The glass of a small underwater lamp needs a holder that can be taken off by hand for repair. Distances are from the glass's seat, forward positive.

- Glass: toughened, 20.7 mm across and 3 mm thick, resting on a metal land of 17 mm diameter.
- An O-ring of 1.5 mm cord lies round that land and must be squeezed until the glass touches metal.
- The lamp's housing, of anodised 6061 aluminium, has an outside thread, M22 x 1, from -1.2 to -6 mm, and a 24 mm shoulder at -8.15 mm.
- The reflector's mouth is 14.2 mm across; its light must pass.
- The vehicle's front trim begins at 4.5 mm.
- Sea water at 1.0 MPa, which presses the glass onto its seat.
- 16,000 a year.

Water does the holding at depth, so this ring only has to squeeze the O-ring and keep the glass in place at the surface. A screwed cap does both and needs no loose screws.

It is turned from 6061, like the housing, so no second metal drives corrosion in the thread; anodising covers it. Thread and bore are cut from the back in one chucking, then the front is faced.

The lip is 1.2 mm thick with a 16 mm opening. It clears the reflector's mouth and overlaps the glass by 2.35 mm all round. The glass lies in a 21 mm bore, with 0.15 mm of play a side. The skirt ends at -6.5 mm, which leaves 1.65 mm to the housing's shoulder, so the ring always tightens on the glass and never on the housing. Outside it is a 25 mm cylinder with a straight knurl of 1 mm pitch, 0.4 mm deep, from -5.5 to 3 mm. A plain cylinder would be too smooth to take off by hand: wet fingers that pinch it with 50 N, at a friction of 0.2, turn it with 0.25 N m, while the O-ring's push of about 90 N, rubbing at thread and glass some 10 mm from the axis, resists with about 0.36 N m. The grooves' flanks lean at 45 degrees and hold the skin as a friction of 1.5 would; even if only a tenth of the pinch bears on them, the fingers turn the ring with 0.41 N m. The knurl is rolled before the bore is cut, on a band turned to 24.7 mm, from which its crests rise to 25 mm; 1.1 mm of wall stays over the thread. Its front stands at 4.2 mm, 0.3 mm behind the trim.

The model, in build123d:

```python
"""Lamp bezel."""

from build123d import *

LAMP_OPENING_D = 16
LAMP_THREAD = 22
LAMP_THREAD_Z = -6
GLASS_T = 3
BEZEL_D = 25
BEZEL_LIP = 1.2
KNURLS, KNURL_DEPTH, KNURL_Z = 78, 0.4, (-5.5, 3)  # a pitch of 1 mm, for wet fingers


def turned(profile):
    """A body of revolution about z from (radius, z) corners."""
    with BuildPart() as body:
        with BuildSketch(Plane.XZ):
            Polygon(*profile, align=None)
        revolve(axis=Axis.Z)
    return body.part


BEZEL_Z = (LAMP_THREAD_Z - 0.5, -0.2, GLASS_T + BEZEL_LIP)  # back, end of the thread, front

back, thread, front = BEZEL_Z
core = LAMP_THREAD / 2 - 0.5

with BuildPart() as knurl:  # square bars, whose inner corners cut grooves of 90 degrees
    with BuildSketch(Plane.XY.offset(KNURL_Z[0])), PolarLocations(BEZEL_D / 2, KNURLS):
        RegularPolygon(KNURL_DEPTH, 4)
    extrude(amount=KNURL_Z[1] - KNURL_Z[0])

result = turned([(LAMP_THREAD / 2, back), (BEZEL_D / 2, back), (BEZEL_D / 2, front - 0.5), (BEZEL_D / 2 - 0.5, front), (LAMP_OPENING_D / 2, front),
               (LAMP_OPENING_D / 2, GLASS_T), (core, GLASS_T), (core, thread), (LAMP_THREAD / 2, thread)]) - knurl.part
```
